We need the piece that turns a robot's forearm square to its elbow joint. The joint is 90 mm across; its output face's centre is the datum. The flange there has a 55.97 mm spigot 3 mm long, eight M4 screws on a 68 mm circle that reach 9.4 mm in, the first 22.5° from a 4 mm dowel at 34 mm radius, on the side away from the forearm. The forearm's face is centred 60 mm to the side and 54 mm back, and looks sideways. That tube is 80 mm across, with a 45.97 mm spigot 3 mm long, four M5 screws on a 60 mm circle, 55° either side of the joint-axis direction, reaching 8 mm in, and a 4 mm dowel at 29 mm radius, toward the output face. The rim of the joint's housing has a long notch that marks zero and a short one opposite. This piece needs the same two, the long one on the forearm's side, to meet them when the forearm lies in line with the upper arm. Two cables pass inside. Moments reach 160 Nm. Both faces must be splashproof. Yearly need: 1,500.

A closed quarter bend carries the moment with little metal and leaves the middle free for the cables. It narrows from 90 mm at the joint to 80 mm at the forearm, with an outer crown 10 mm fuller halfway round.

The hollow is wider than its mouths of 52 and 42 mm, so I cast it in A356 over a sand core and treat it to T6. Both ends are then milled, which sets the right angle between them.

The wall is 3 mm. At the small end, 80 mm outside and 74 inside, 160 Nm gives about 12 MPa. The ends thicken to 13 mm rings because the M4 holes are drilled 11.6 mm deep and the M5 holes 10.8 mm.

Each face has a pilot bore 4 mm deep, a reamed dowel hole and a groove for a 1.5 mm O-ring outside the screws.

The model, in CadQuery:

```python
"""Elbow."""

from math import cos, radians, sin
import cadquery as cq

LEAD = 0.5  # lead-in chamfer
EDGE = 0.3  # broken edge
RIM_RUN_OUT = 1.5  # how far the chamfer of a cast rim runs on where a blend reaches it
CAST_CORNER = 2  # inside corners of castings
PITCH = {4: 0.7, 5: 0.8}
DOWEL_D = 4
DOWEL_DEPTH = 5
LARGE = dict(
    r=45, port_x=54,
    pilot_d=56, ring_r=34, ring_screw=(4, 12), ring_depth=10.5, face_seal=75)  # screw ring of the output
SMALL = dict(r=40, pilot_d=46, ring_r=29, arm_seal=72)
MARK_D, MARK_LONG, MARK_SHORT = 1.5, 3, 1.5  # notches at the seams; the long ones meet when the arm stands upright on its zeros
PILOT_DEPTH = 4
GROOVE_W = 2
STATIC_GLAND = 1.2
ELBOW_X, ELBOW_CROWN, ELBOW_WALL, ELBOW_STEPS = 60, 10, 3, 8
ELBOW_SCREW = (5, 16)
ELBOW_SCREW_R = 30
ELBOW_ANGLES = (55, 125, 235, 305)
ELBOW_THREAD = 9.5
ELBOW_RING = 13
RING_ANGLES = tuple(22.5 + 45 * k for k in range(8))

LARGE_END = cq.Plane.XY()
ELBOW_END = cq.Plane(origin=(ELBOW_X, 0, -LARGE["port_x"]), xDir=(0, 0, -1), normal=(1, 0, 0))


def circle_of(r, angles):
    """Places on a bolt circle."""
    return [(r * cos(radians(a)), r * sin(radians(a))) for a in angles]


def turned(face, corners):
    """An outline (r, z), revolved about the axis of a round face."""
    section = cq.Plane(origin=face.origin, xDir=face.xDir, normal=-face.yDir)
    return cq.Workplane(section).polyline(corners).close().revolve(360, (0, 0, 0), (0, 1, 0))


def holes(body, face, places, d, depth):
    """Plain holes, down from each place."""
    return body.cut(cq.Workplane(face).pushPoints(places).circle(d / 2).extrude(-depth))


def drilled_depth(d, thread_depth):
    return thread_depth + 1.6 * PITCH[d]


def tapped_holes(body, face, places, d, depth):
    body = holes(body, face, places, d, depth)
    return holes(body, face, places, d - PITCH[d], drilled_depth(d, depth))


def dowel_hole(body, face, s, d=DOWEL_D, depth=DOWEL_DEPTH):
    """Blind reamed hole with a lead-in."""
    place = [(-s["ring_r"], 0)]
    body = (
        body.copyWorkplane(cq.Workplane(face))
        .pushPoints(place)
        .cskHole(d, d + 2 * EDGE, 90, depth)
    )
    return holes(body, face, place, d - 0.2, depth + 0.6)


def pilot_bore(body, face, d, depth=PILOT_DEPTH):
    return body.cut(turned(face, [(0, 0), (d / 2 + LEAD, 0), (d / 2, -LEAD), (d / 2, -depth), (0, -depth)]))


def broken_rim(body, face, r):
    """Breaks the outer edge of a round face."""
    return body.cut(turned(face, [(r - EDGE, 0), (r - EDGE + RIM_RUN_OUT, 0), (r - EDGE + RIM_RUN_OUT, -RIM_RUN_OUT)]))


def seal_groove(body, face, bore):
    """For an O-ring of that bore."""
    return body.cut(cq.Workplane(face).circle(bore / 2 + GROOVE_W).circle(bore / 2).extrude(-STATIC_GLAND))


def zero_marks(body, face, s, long, *short):
    """Notches across the rim of a face, at these angles."""
    body = holes(body, face, circle_of(s["r"], [long]), MARK_D, MARK_LONG)
    if short:
        body = holes(body, face, circle_of(s["r"], short), MARK_D, MARK_SHORT)
    return body


def screw_ring(body, face, s):
    """The seal groove, the tapped holes and the dowel hole that take an output flange."""
    body = seal_groove(body, face, s["face_seal"])
    body = tapped_holes(body, face, circle_of(s["ring_r"], RING_ANGLES), s["ring_screw"][0], s["ring_depth"])
    return dowel_hole(body, face, s)


def elbow_skin(wall=0, stock=0):
    """A quarter bend with a full outer crown, which narrows from the large to the small diameter; stock lengthens both ends."""
    sections = []
    for k in range(-1, ELBOW_STEPS + 2):
        a = radians(90 * k / ELBOW_STEPS)
        r, swell = SMALL["r"] + (LARGE["r"] - SMALL["r"]) * cos(a) ** 2 - wall, ELBOW_CROWN / 2 * sin(2 * a) ** 2
        centre = (ELBOW_X - (ELBOW_X + swell) * cos(a), 0, -(LARGE["port_x"] + swell) * sin(a))
        plane = cq.Plane(origin=centre, xDir=(cos(a), 0, sin(a)), normal=(sin(a), 0, -cos(a)))
        sections.append(cq.Workplane(plane).ellipse(r + swell, r).val())
    size = 3 * ELBOW_X
    block = (
        cq.Workplane("XY")
        .box(size, size, size, centered=(False, True, False))
        .translate((ELBOW_X + stock - size, 0, stock - size))
    )
    return cq.Workplane(obj=cq.Solid.makeLoft(sections)).intersect(block)


def elbow_room():
    room = elbow_skin(ELBOW_WALL, -ELBOW_RING).faces("%PLANE").edges().fillet(CAST_CORNER)
    for face, s in ((LARGE_END, LARGE), (ELBOW_END, SMALL)):
        room = room.union(cq.Workplane(face).circle(s["pilot_d"] / 2 - 2).extrude(-(ELBOW_RING + 1)))
    return room


elbow = elbow_skin().cut(elbow_room())
elbow = broken_rim(elbow, LARGE_END, LARGE["r"])
elbow = broken_rim(elbow, ELBOW_END, SMALL["r"])
elbow = pilot_bore(elbow, LARGE_END, LARGE["pilot_d"])
elbow = screw_ring(elbow, LARGE_END, LARGE)
elbow = zero_marks(elbow, LARGE_END, LARGE, 0, 180)
elbow = pilot_bore(elbow, ELBOW_END, SMALL["pilot_d"])
elbow = tapped_holes(elbow, ELBOW_END, circle_of(ELBOW_SCREW_R, ELBOW_ANGLES), ELBOW_SCREW[0], ELBOW_THREAD)
elbow = dowel_hole(elbow, ELBOW_END, SMALL)
elbow = seal_groove(elbow, ELBOW_END, SMALL["arm_seal"])

result = elbow
```
